- The head closes a robot's column and is the fixed axle of its shoulder.
- Datum: column axis and the tube's top end. The tube is 80 mm outside, bored 76.5 mm for 21 mm down.
- Two bearings, 45 × 58 × 7 mm, start 5 and 21 mm up, with a spacer between their inner rings.
- A fixed belt pulley sits on the upper inner ring, 28 mm up. Its 45.1 mm recess is 8.5 mm deep; six M3 screws on a 38.5 mm circle and a 3 mm pin hold it. These screws must also clamp the inner rings.
- The turning hub's skirt, 77 mm outside and 74 mm inside, reaches down to 3 mm. Bearing grease must not escape there.
- A 6 mm stop pin at 33.5 mm radius takes 34 N m. It ends 7.5 mm up, in a groove of the hub that lies from 5 to 8 mm up.
- The pulley's pin is on the screws' circle, midway between two screws and in line with the stop pin. A 3 mm cross pin through the tube's wall, 10 mm down, is 30° anticlockwise of both, seen from above.
- A 29.8 mm shaft turns inside.
- Tilting load: about 20 N m, estimated.
- Wiped with isopropanol.
- 200 a year.

Plug, bearing neck and bore share one axis, so the head is turned from 6061. It is wiped with isopropanol, hence polished and plated outside.

The plug is 20 mm long and 0.08 mm larger than the tube's bore, for a press fit. A cross pin fixes its angle.

The neck ends 36 mm up, 0.5 mm short of the bottom of the pulley's recess. The pulley's screws therefore pull on the inner rings and not on the neck's end. A 49 mm step under the lower bearing supports its inner ring only. At the neck's root the tilting load gives 20,000/6,700 = 3 MPa.

A groove 1.5 mm deep in the rim takes the hub's skirt with 0.5 mm gaps below and outside. This labyrinth catches grease without rubbing.

The stop pin sees 34,000/33.5 = 1,015 N, so 15 mm of it is held in the head. The 32 mm bore clears the shaft by 1.1 mm all round.

The model, in OpenSCAD:

```openscad
// Column head. z = 0 is the plug's lower end, 20 mm below the tube's top end.
// COLUMN_TOP, HEAD_Z, HUB_Z and NECK_TOP are heights in the robot, where the tube's top end is at 657.

$fn = 180;

REACH_STOP_R = 33.5;
PLUG_RECESS = 64;
SHAFT_D = 30;
COLUMN_D = 80;
COLUMN_TOP = 661;
PLUG_D = 76.5;
PLUG_L = 20;
PLUG_PRESS = 0.08;
HEAD_RIM = 4;
HEAD_RECESS = 4;
COLUMN_PIN_ANGLE = 120;  // of the cross pin; a second one, at the tube's lower end, holds the column's foot at the same angle
HEAD_Z = COLUMN_TOP - HEAD_RIM - PLUG_L;
PEG_PRESS = 0.02;
PIN_ROOM = 1.5;  // the room past a dowel's ends
BEARING_BORE = 45;  // 71809
HUB_D = 77;
HUB_Z = 662;
NECK_TOP = 693;
NECK_CIRCLE = 38.5;
NECK_SHOULDER = 49;
MAZE_GAP = 0.5;
MAZE_DEPTH = 1.5;

top = NECK_TOP - HEAD_Z;
plug = PLUG_D + PLUG_PRESS;
edge = 0.3;  // breaks the outer corners
eps = 0.01;

// Blind tapped hole down from z = 0, with two pitches of thread and two of core hole past the tip.
// grip is the length of the screw that passes before the thread.
module tap(d, length, grip, pitch) {
    translate([0, 0, grip - length - 2 * pitch])
        cylinder(d = d, h = length + 2 * pitch);
    translate([0, 0, grip - length - 4 * pitch])
        cylinder(d = d - pitch, h = length + 4 * pitch);
}

// Blind reamed hole down from z = 0 that a pin is pressed into; the pin stands `out` of it.
module seat_pin(d, length, out) {
    depth = length - out + PIN_ROOM;
    translate([0, 0, -depth])
        cylinder(d = d - PEG_PRESS, h = depth + eps);
}

// The section of the turned piece.
module half_section() {
    r_plug = plug / 2;
    r_column = COLUMN_D / 2;
    r_shoulder = NECK_SHOULDER / 2;
    r_neck = BEARING_BORE / 2;
    r_bore = SHAFT_D / 2 + 1;
    r_recess = PLUG_RECESS / 2;
    rim = PLUG_L + HEAD_RIM;
    shoulder = HUB_Z - HEAD_Z;

    polygon([
        [r_plug - edge, 0], [r_plug, edge],
        [r_plug, PLUG_L],
        [r_column - edge, PLUG_L], [r_column, PLUG_L + edge],
        [r_column, rim - edge], [r_column - edge, rim],
        [r_shoulder, rim],
        [r_shoulder, shoulder - edge], [r_shoulder - edge, shoulder],
        [r_neck, shoulder],
        [r_neck, top - edge], [r_neck - edge, top],
        [r_bore + edge, top], [r_bore, top - edge],
        [r_bore, HEAD_RECESS + edge], [r_bore + edge, HEAD_RECESS],
        [r_recess, HEAD_RECESS],
        [r_recess, edge], [r_recess + edge, 0]
    ]);
}

module maze_groove() {
    translate([NECK_SHOULDER / 2, PLUG_L + HEAD_RIM - MAZE_DEPTH])
        square([(HUB_D - NECK_SHOULDER) / 2 + MAZE_GAP, MAZE_DEPTH + eps]);
}

difference() {
    rotate_extrude()
        difference() {
            half_section();
            maze_groove();  // takes the hub's rib, and grease that leaves the bearings
        }

    // Shoulder pulley screws
    for (k = [0 : 5])
        rotate([0, 0, 60 * k])
            translate([NECK_CIRCLE / 2, 0, top])
                tap(d = 3, length = 16, grip = 8, pitch = 0.5);

    // Reach stop pin
    translate([0, REACH_STOP_R, COLUMN_TOP - HEAD_Z])
        seat_pin(d = 6, length = 20, out = 3.5);

    // Timing pin
    translate([0, NECK_CIRCLE / 2, top])
        seat_pin(d = 3, length = 10, out = 4);

    // Column pin
    rotate([0, 0, COLUMN_PIN_ANGLE])
        translate([COLUMN_D / 2, 0, PLUG_L / 2])
            rotate([0, 90, 0])
                seat_pin(d = 3, length = 8, out = 0);
}
```
